Rear end of a small DC motor. It supports the rotor's tail and the brush holder. All heights run rearward from the brush holder's seat.

- Tube: its end lies at 1.8 mm; outside 31 mm, bored to 28.5 mm for 2.3 mm.
- Two M2.5 tie screws, 12 mm either side of the axis, end at about 4.7 mm and must pull this cap onto the tube.
- Bush for the rotor: 3 x 6 x 4 mm, pressed in, from 1.8 to 5.8 mm.
- Brush holder: a 1.2 mm plastic plate with two 2.2 mm holes at radius 10.5 mm, on a line turned 50 degrees from the tie screws' line. It must be held for good.
- The shaft's 2.5 mm tip ends at 7.5 mm. A press must be able to support it from behind.
- Little load: the thrust is taken at the other end.
- Quantity: 200,000 a year.

Zinc die casting gives lugs, hub and rivets in one piece, so the brush holder needs no fasteners of its own. Two 2 mm studs pass through its plate and are riveted over to 3.2 mm heads.

A spigot of 28.46 mm centres the cap in the tube, and a 2.7 mm rim lands on the tube's end. The inside is hollowed to a wall of 1.8 mm, except for lugs at the studs and tie screws. The lugs give the M2.5 threads the full 4.5 mm thickness.

The bush reaches further back than the rim, so a 10.5 mm tail stands out 2.3 mm behind it. The seat is bored from the inside and ends at a 1 mm lip, which stops the bush. The lip's 4.8 mm hole lets the shaft tip stand out 0.7 mm, where the press can support it.

The part in CadQuery (millimetres):

```python
"""Rear cap."""

from math import cos, radians, sin
import cadquery as cq

BOSS_DRAFT = 3
EDGE_R = 0.5
MOTOR_D = 31
MOTOR_L = 57
REAR_RIM = 2.7
SPIGOT_D = 28.5
SPIGOT_L = 1.8
SPIGOT_BORE = 25.6
SPIGOT_PLAY = 0.04
CAP_WALL = 1.8
LIP = 1
TIE_M = 2.5
TIE_R = 12
TAIL_D = 10.5
TAIL_H = 2.3
TAIL_HOLE = 4.8
BUSH = (3, 6, 4)  # ISO 2795, in an H7 seat
BRUSH_ANGLE = 50
CARD_T = 1.2
STUD_D = 2
STUD_R = 10.5
STUD_HEAD = (3.2, 0.8)


def polar(r, angle):
    return r * cos(radians(angle)), r * sin(radians(angle))


TIES = [(0, TIE_R), (0, -TIE_R)]
STUDS = [polar(STUD_R, BRUSH_ANGLE + a) for a in (90, 270)]
REAR_T = REAR_RIM + SPIGOT_L
BUSH_S = MOTOR_L + TAIL_H - LIP - BUSH[2]


def edges_at(body, z):
    return body.edges().filter(lambda e: abs(e.Center().z - z) < 0.01)


def rear_cap_casting():
    """z = 0 carries the brush card."""
    tail = (
        cq.Workplane("XY", origin=(0, 0, REAR_T))
        .circle(TAIL_D / 2)
        .extrude(TAIL_H, taper=BOSS_DRAFT)
    )
    cap = (
        cq.Workplane("XY", origin=(0, 0, SPIGOT_L))
        .circle(MOTOR_D / 2)
        .extrude(REAR_RIM)
        .union(tail)
        .faces("|Z")
        .edges("not <Z")
        .fillet(EDGE_R)
    )
    spigot = cq.Workplane("XY").circle((SPIGOT_D - SPIGOT_PLAY) / 2).extrude(SPIGOT_L)

    outline = (  # leaves lugs for tie screws and studs
        cq.Sketch()
        .circle(SPIGOT_BORE / 2)
        .push([polar(TIE_R + 2, a) for a in (90, 270)])
        .slot(4, 2 * TIE_M, 90, mode="s")
        .reset()
        .push([polar(STUD_R + 2, BRUSH_ANGLE + a) for a in (90, 270)])
        .slot(4, STUD_HEAD[0], BRUSH_ANGLE + 90, mode="s")
        .reset()
        .clean()
    )
    hollow = (
        cq.Workplane("XY")
        .add(outline.wires().val())
        .toPending()
        .offset2D(-0.8)
        .offset2D(0.8)
        .extrude(REAR_T - CAP_WALL, taper=BOSS_DRAFT)
    )
    hub = (  # hub of the bush
        cq.Workplane("XY", origin=(0, 0, REAR_T - CAP_WALL))
        .circle(BUSH[1] / 2 + CAP_WALL)
        .extrude(BUSH_S - MOTOR_L + CAP_WALL, taper=BOSS_DRAFT)
    )
    cap = cap.union(spigot).cut(hollow).union(hub)
    cap = edges_at(cap, REAR_T - CAP_WALL).fillet(0.4)
    return cap.faces(">Z").workplane(origin=(0, 0, 0)).hole(TAIL_HOLE)


def rear_cap_machined():
    seat = cq.Workplane("XY").circle(BUSH[1] / 2).extrude(REAR_T + TAIL_H - LIP)
    return (
        rear_cap_casting()
        .cut(seat)
        .faces(">Z")
        .workplane(origin=(0, 0, 0))
        .pushPoints(TIES)
        .hole(TIE_M)
    )


# studs riveted over the brush card
card_face = cq.Workplane("XY", origin=(0, 0, -CARD_T)).pushPoints(STUDS)
shanks = card_face.circle(STUD_D / 2).extrude(CARD_T)
heads = (
    cq.Workplane("XY", origin=(0, 0, -CARD_T))
    .pushPoints(STUDS)
    .circle(STUD_HEAD[0] / 2)
    .extrude(-STUD_HEAD[1])
)

result = rear_cap_machined().union(shanks).union(heads)
```
